This is the left side of a mobile robot's lower body, 252 mm high. Measure x forward from mid-length, z up from the lower edge, and depth inward from the outer face.

- It stands on a chassis plate and is screwed from below, M4, at x = −140 and 144, 18 mm deep.
- A drive wheel turns just inside: x = −78 to 92, up to z = 66, its face 9 mm deep. It rises another 10 mm.
- A scanner slot opens from x = 25 forward. Its floor sheet lies at z = 100.8 to 102 and its roof sheet at 152 to 153.2; both run out to the outer face.
- Below the slot a rounded front wall starts at x = 252. Above it the front wall's inner face is at x = 268.8.
- A removable rear wall needs a seat at x = −268.8.
- Knocks from feet and trolleys, and daily disinfectant.
- 300 a year.

I cut the wall from 1.2 mm DC01 and fold its top, bottom and rear edges inward, which stiffens it and hides the raw edges. It is then welded into the body and powder coated.

The wheel decides the lower edge. A flange wide enough for the screws would run into the tyre, so the hem is only 6 mm deep and leaves 3 mm. Two tabs, 26 mm wide and 28 mm deep, reach further in at the screws, clear of the wheel. Each has a hole for a pressed-in M4 nut, so the screws go in from below.

The slot is cut from z = 100.8 to 153.2. Floor and roof sheets then lie against the cut edges and can be ground flush with the outside. At the rear a 22 mm jamb is folded in as a flat seat for the removable wall. The top has a 10 mm lip, mitred where it meets the front.

The model, in build123d:

```python
"""Left wall."""

from functools import cache
from build123d import *

LENGTH = 540
WIDTH = 360
HALF_L, HALF_W = LENGTH / 2, WIDTH / 2
SKIRT_Z = 104
SEAM_Z = 356
SKIN = 1.2
CLINCH = {3: (4.2, 6.3, 1.5), 4: (5.4, 7.9, 2), 6: (8.7, 11, 4)}  # self-clinching nuts: hole, body, height
SHELL_H = SEAM_Z - SKIRT_Z
SLOT_FLOOR, SLOT_ROOF, SLOT_X = 102, 152, 25
NOSE_X = 252
LIP, HEM, TAB_W, TAB_L, JAMB = 10, 6, 26, 28, 22  # inward flanges
SHELL_SCREW_X, SHELL_SCREW_Y = (-140, 144), 162
ON_BASE = (Align.CENTER, Align.CENTER, Align.MIN)


def folded(corners, t, r=None):
    """The section of a folded sheet: one face runs through the corners, and the metal lies to its left."""
    r, face = r or t, [Vector(*c) for c in corners]
    ways = [(b - a).normalized() for a, b in zip(face, face[1:])]
    lefts = [Vector(-w.Y, w.X) for w in ways]
    back = [p + (m + n) * (t / (1 + m.dot(n))) for p, m, n in zip(face, [lefts[0], *lefts], [*lefts, lefts[-1]])]
    outside = [u.cross(v).Z > 0 for u, v in zip(ways, ways[1:])]
    with BuildSketch() as section:
        with BuildLine():
            FilletPolyline(*face, radius=[r + t if o else r for o in outside])
            FilletPolyline(*back, radius=[r if o else r + t for o in outside])
            Line(face[0], back[0])
            Line(face[-1], back[-1])
        make_face()
    return section.sketch


def corner_cutter(half):
    """Mitres a top flange of the lower shell and relieves its bend, at the corner (half, 0); the wall lies along x, its flange toward +y."""
    relief = 2 * SKIN + 0.2
    with BuildPart() as cutter:
        with BuildSketch(Plane.XY.offset(SHELL_H - relief)):
            Polygon((half - relief, -1), (half + 1, -1), (half + 1, LIP + 1), (half - LIP - 1.2, LIP + 1), (half - relief, relief - 0.2), align=None)
        extrude(amount=relief + 1)
    return cutter.part


@cache
def make_right_wall():
    """y = 0 is its outer face; the rear wall lies against the jamb at its rear."""
    tab_y = HALF_W - SHELL_SCREW_Y
    with BuildPart() as wall:
        extrude(Plane.YZ * folded([(LIP, SHELL_H), (0, SHELL_H), (0, 0), (TAB_L, 0)], SKIN), HALF_L - SKIN, both=True)
        with BuildSketch(Plane.XZ):
            Polygon((SLOT_X, SLOT_FLOOR - SKIN), (NOSE_X, SLOT_FLOOR - SKIN), (NOSE_X, -1), (HALF_L, -1), (HALF_L, SLOT_ROOF + 3 * SKIN),
                    (HALF_L - 2 * SKIN, SLOT_ROOF + SKIN), (SLOT_X, SLOT_ROOF + SKIN), align=None)
        extrude(amount=TAB_L, both=True, mode=Mode.SUBTRACT)
        with BuildSketch():
            with Locations((0, HEM)):
                Rectangle(LENGTH, TAB_L, align=(Align.CENTER, Align.MIN))
                with Locations(*[(x, 0) for x in SHELL_SCREW_X]):
                    Rectangle(TAB_W, TAB_L, align=(Align.CENTER, Align.MIN), mode=Mode.SUBTRACT)
            with Locations(*[(x, tab_y) for x in SHELL_SCREW_X]):
                Circle(CLINCH[4][0] / 2)
        extrude(amount=SKIN, mode=Mode.SUBTRACT)
        cutter = corner_cutter(HALF_L)
        add([cutter, cutter.mirror(Plane.YZ)], mode=Mode.SUBTRACT)
        with Locations((-HALF_L, 0)):
            Box(6 * SKIN, 2 * TAB_L, SHELL_H, align=ON_BASE, mode=Mode.SUBTRACT)
        extrude(Plane.XY.offset(3 * SKIN) * folded([(SKIN - HALF_L, JAMB), (SKIN - HALF_L, 0), (4 * SKIN - HALF_L, 0)], SKIN), SHELL_H - 6 * SKIN, dir=(0, 0, 1))
    return wall.part


@cache
def make_left_wall():
    with BuildPart() as wall:
        add(make_right_wall())
        mirror(about=Plane.XZ, mode=Mode.REPLACE)
    return wall.part


result = make_left_wall()
```
